- Housing for one of two halogen lamps on a crawler's camera head; 300 a year.
- Datum: the front face of the lamp box, which has an M12 × 1 hole for each lamp. The holes are 38 apart. The lamps go in with thread sealant, which keeps water out at the M12 threads.
- Bulb: 12 V, 10 W reflector type. Its rim is 25 across and 2 thick, with its front 29 from the face; the reflector tapers back to a holder 10 across that starts at 5.
- Wires come through the M12 hole, in a sleeve 6.7 across.
- A bezel, 36 across, screws on with M31 × 1. It clamps a 2 mm glass and a 1 mm gasket against the housing's front edge. Its lip lies 14.8 from its back edge.
- The bulb's heat must get out; the lamp also gets splashed and flooded.

With 10 W in a closed lamp, the housing has to be the heat sink, so I turn it from 6061 bar. Being wholly round, it needs no milling.

A hollow M12 stem screws it to the box and passes the wires through a 6.5 mm bore. Behind the reflector the body is solid but for a 12 mm bore for the holder. Three grooves, 2 mm wide and 2 deep, go in there, where there is metal to cut, and add surface for cooling.

The bulb's rim drops into a 25.4 mm seat at the front, flush with the edge. A 33 mm collar stops the bezel 17 mm from the box. The edge is at 29 mm and the bezel's lip then at 31.8, so 3 mm of glass and gasket are squeezed into 2.8 mm however hard the bezel is turned.

The part in OpenSCAD (millimetres):

```openscad
// Lamp barrel.

$fn = 96;

// Half section as [diameter, z, chamfer]
lamp_barrel = [
    [6.5, -7], [12, -7, 0.6], [12, -1.6], [10.6, -1.6], [10.6, 0], [31, 0, 1],
    for (z = [3, 7, 11]) each [[31, z], [27, z], [27, z + 2], [31, z + 2]],
    [33, 13], [33, 17], [29.6, 17], [29.6, 19], [31, 19], [31, 29, 0.6],
    [25.4, 29], [25.4, 27], [23, 27], [23, 15], [12, 15], [12, 4], [6.5, 4]
];

// The point at a distance from one corner towards another.
function towards(here, end, distance) =
    here + (end - here) / norm(end - here) * distance;

// The corners of a half section as [radius, z], with its chamfers cut.
function chamfered(section) =
    let (n = len(section), corners = [for (p = section) [p[0] / 2, p[1]]])
    [for (i = [0 : n - 1])
        each (len(section[i]) > 2
            ? [towards(corners[i], corners[(i + n - 1) % n], section[i][2]),
               towards(corners[i], corners[(i + 1) % n], section[i][2])]
            : [corners[i]])];

// Revolves a half section.
module turn(section) {
    rotate_extrude()
        polygon(chamfered(section));
}

turn(lamp_barrel);
```
